Please design the rail in which a small track's idler fork slides. Two face each other on every track, all alike, so we need 1,200 a year.

From the track's middle and the ground:

- The fork is 33.2 mm wide over its arms and 12 mm thick, centred at z = 40.
- The idler turns on a loose pin through the fork, 5 mm in diameter and 32 mm long. Nothing else keeps that pin from creeping out.
- The rail is fixed to the front of a steel plate. The pin's axis lies 45 mm ahead of that plate. It can be set 6 mm further forward, and a stone may push it 10 mm back.
- Moving chain pins pass within 10 mm of the middle, the track's shoes reach 27 mm, and the space between the chain's runs is z = 12 to 65.

The idler may be pushed up with 110 N. Wet grit is normal, and the frame is painted after it is joined.

The pin's furthest position sets the length. Its front edge can reach 45 + 6 + 2.5 = 53.5 mm ahead of the plate, so a guide of 54 mm always covers it. The groove's floor lies 17 mm from the middle and the pin's end at 16 mm, so the pin cannot leave the fork.

It starts as mild steel flat, 40 × 6 mm, sawn to length. A milled groove, 12.4 mm high and 4 mm deep, gives the fork 0.4 mm of play in height and on each side: loose enough for grit, close enough to keep the idler straight. Behind the groove 2 mm of steel remains, with the full 6 mm above and below.

The 40 mm height gives a long weld to the plate against the idler's upward load. Mild steel welds readily to the frame. The groove is masked when the frame is powder-coated, since paint would eat up the play. That leaves bare steel, which rusts in the wet, so the groove is greased before the fork goes in, and again whenever the fork is out. The outer long edges have 1 mm chamfers.

CAD program (CadQuery, mm):

```python
"""Idler guide. x is the distance from the track's middle, z the height over the ground; y = 0 is halfway along the rail, 27 mm ahead of the plate. The fork slides in the groove."""

import cadquery as cq

IDLER_Z = 40
GUIDE_L, GUIDE_H, GUIDE_T, GUIDE_Z0, GUIDE_U, GUIDE_EDGE = 54, 40, 6, 19, 13, 1
GROOVE_U, GUIDE_PLAY = 17, 0.4
FORK_T = 12

groove = (
    cq.Workplane("XZ")
    .center(0, IDLER_Z)
    .rect(2 * GROOVE_U, FORK_T + GUIDE_PLAY)
    .extrude(GUIDE_L / 2, both=True)
)

guide = (
    cq.Workplane("XZ")
    .center(GUIDE_U, GUIDE_Z0)
    .rect(GUIDE_T, GUIDE_H, centered=False)
    .extrude(GUIDE_L / 2, both=True)
    .edges("|Y and >X")
    .chamfer(GUIDE_EDGE)
    .cut(groove)
)

result = guide
```
